A small brushed motor drives a servo's gear train through this gear. Measured from the motor's front face:

- the shaft is Ø1.50 mm and ends at 4.0; round it a boss of Ø5 mm stands up to 1.5;
- the driven wheel is brass, 52 teeth of module 0.3 with a shift of -0.4, on an axis 9.3 mm away, its teeth lying from 2.7 to 3.9;
- a fixed ceiling lies at 4.27, with a round wall of Ø5.06 mm about the shaft, open toward the wheel.

Torque is 4.6 mN m at stall and speed up to 17,200 rpm, in both directions, with frequent reversals. It must never slip on the shaft, which has no flat. The ratio is 5.2:1. 100,000 are needed a year.

Ten teeth give 5.2:1 at these centres. They are shifted out by 0.4, against undercut and to suit the wheel; the outside becomes 3.84 mm, well inside the round wall.

The tooth force is only 4.6 / 1.5, about 3 N, so brass will do, and it is quick to turn, ream and hob at this size.

The smooth shaft leaves a press fit as the simplest hold. The bore is 1.48 mm, 0.02 under the shaft, and there is still 0.5 mm of metal between it and the tooth roots. The pinion is 2 mm long although the wheel is only 1.2 mm wide: the extra length adds grip on the shaft and lets the wheel float up and down without leaving the teeth. It sits from 2.0 to 4.0, clear of the motor's boss and the ceiling. Small lead-ins at both ends of the bore let it go on either way up.

The model, in CadQuery:

```python
"""Motor pinion. Its lower end is at z = 0, which lies 2.0 mm above the motor's front face."""

import math
import cadquery as cq

edge_break = 0.15
stages = [(0.3, 10, 52), (0.3, 12, 48), (0.4, 10, 35), (0.5, 10, 33)]
shift, thinning, pressure_angle = 0.4, 0.015, 20  # pinions are shifted out and wheels in; each mesh has twice the thinning as backlash
motor_pinion_face = 2
motor_pinion_bore = 1.48


def tip_d(module, teeth, profile_shift):
    return module * (teeth + 2 + 2 * profile_shift)


def teeth_outline(module, teeth, profile_shift):
    """Involute spur teeth, the first on +x."""
    alpha, pitch_r = math.radians(pressure_angle), module * teeth / 2
    base_r, tip_r = pitch_r * math.cos(alpha), tip_d(module, teeth, profile_shift) / 2
    root_r = tip_r - 2.25 * module
    start_r = max(base_r, root_r)
    mid_r = (start_r + tip_r) / 2

    def polar(r, turn):
        return r * math.cos(turn), r * math.sin(turn)

    def flank(tooth, side, r):
        roll = math.acos(min(base_r / r, 1))
        half = (math.pi / 2 + 2 * profile_shift * math.tan(alpha) - thinning / module) / teeth + math.tan(alpha) - alpha - math.tan(roll) + roll
        return polar(r, 2 * math.pi * tooth / teeth + side * half)

    outline = cq.Workplane("XY").moveTo(*flank(0, -1, root_r))
    for k in range(teeth):
        if start_r > root_r:
            outline = outline.lineTo(*flank(k, -1, start_r))
        outline = (
            outline.threePointArc(flank(k, -1, mid_r), flank(k, -1, tip_r))
            .threePointArc(polar(tip_r, 2 * math.pi * k / teeth), flank(k, 1, tip_r))
            .threePointArc(flank(k, 1, mid_r), flank(k, 1, start_r))
        )
        if start_r > root_r:
            outline = outline.lineTo(*flank(k, 1, root_r))
        outline = outline.threePointArc(polar(root_r, 2 * math.pi * (k + 0.5) / teeth), flank(k + 1, -1, root_r))
    return outline.close()


def turned(points):
    """A half section (r, z), revolved about z."""
    return cq.Workplane("XZ").polyline(points).close().revolve(360, (0, 0, 0), (0, 1, 0))


def bore(d, z0, z1):
    """A through bore with a lead-in at both ends."""
    return turned([(0, z0), (d / 2 + edge_break, z0), (d / 2, z0 + edge_break), (d / 2, z1 - edge_break), (d / 2 + edge_break, z1), (0, z1)])


module, teeth, _ = stages[0]
result = (
    teeth_outline(module, teeth, shift)
    .extrude(motor_pinion_face)
    .cut(bore(motor_pinion_bore, 0, motor_pinion_face))
)
```
